In a tool box's toggle latch, this part ties the lever to a hook on the lid. From the pivot in the lever to the floor of the hook's trough is 23.1 mm when the latch is shut. The lever's two cheeks are 1 mm thick and 18 mm apart inside, with 3.1 mm holes. The hook is 19 mm wide, widens to 24 mm at its root, and has a trough of 1.45 mm radius. There is no other spring in the latch: this part, the lid and the box's rim together give 0.6 mm for 100 N. Shut, the bare latch should pull about 65 N; paint and dead centre raise that to 160 N. It has to swing clear of the hook by hand. The yearly need is 100,000.

A wire ring does this without any joint. It is 2.5 mm wire, which lies in the trough with 0.4 mm of play.

Its legs are 29 mm apart between centres, so 26.5 mm clear, and pass the hook's root with 1.25 mm on each side. At 160 N each leg carries 80 N, 5 mm from the hook's edge: 80 x 5 / 1.53 mm³ = 260 MPa. Mild steel would bend, so the wire is hard-drawn C45.

The ring is 24.4 mm long between bar centres as it sits. It is formed 0.4 mm shorter, and stretching that back gives 0.4/0.6 x 100 = 67 N.

The lower bar is open. Its ends stop 11 mm apart, 3.5 mm inside each cheek. A wire former bends the ring with its legs spread, and they are squeezed shut into the lever. The corners have a 2.75 mm inside radius, a little over the wire's thickness.

The model, in FreeCAD:

```python
"""Loop, drawn stretched, as it sits in the shut latch. It is formed 0.4 mm shorter between its bars."""

from math import hypot

import FreeCAD as App
import Part
from FreeCAD import Vector

LOOP_WIRE = 2.5
CURL_PLAY = 0.4  # of the loop in its keeper
CORNER_Y = 46
WALL_R = 15
SKIRT_R = 22.5
WALL_Y, SKIRT_Y = (CORNER_Y + r for r in (WALL_R, SKIRT_R))
SKIRT_Z = 63.5
SEAT_R = (LOOP_WIRE + CURL_PLAY) / 2
SEAT_Y, SEAT_Z = SKIRT_Y + SEAT_R, SKIRT_Z - CURL_PLAY / 2
PIN_Z = 52.5
PIVOT_Y, PIVOT_OUT = -13.5, 7  # the loop's line of pull ends 1.9 behind the pin, which keeps the lever shut
LOOP_W, LOOP_R = 29, 4
LOOP_GAP = 11  # between the wire's ends, inside the lever
LOOP_RISE, LOOP_OUT = SEAT_Z - PIN_Z - PIVOT_Y, SEAT_Y - WALL_Y - PIVOT_OUT
LOOP_L = hypot(LOOP_RISE, LOOP_OUT)


def ring_line(width, length, radius, gap):
    """A rectangular wire ring, open in the middle of its bar on the x axis."""
    x, y = width / 2 - radius, length - radius
    up = Vector(0, 0, 1)
    return Part.Wire([
        Part.makeLine(Vector(gap / 2, 0, 0), Vector(x, 0, 0)),
        Part.makeCircle(radius, Vector(x, radius, 0), up, 270, 360),
        Part.makeLine(Vector(width / 2, radius, 0), Vector(width / 2, y, 0)),
        Part.makeCircle(radius, Vector(x, y, 0), up, 0, 90),
        Part.makeLine(Vector(x, length, 0), Vector(-x, length, 0)),
        Part.makeCircle(radius, Vector(-x, y, 0), up, 90, 180),
        Part.makeLine(Vector(-width / 2, y, 0), Vector(-width / 2, radius, 0)),
        Part.makeCircle(radius, Vector(-x, radius, 0), up, 180, 270),
        Part.makeLine(Vector(-x, 0, 0), Vector(-gap / 2, 0, 0)),
    ])


path = ring_line(LOOP_W, LOOP_L, LOOP_R, LOOP_GAP)
d = LOOP_WIRE

profile = Part.Wire([Part.makeCircle(d / 2, Vector(LOOP_GAP / 2, 0, 0), Vector(1, 0, 0))])
result = path.makePipeShell([profile], True, False)
Part.show(result)
```
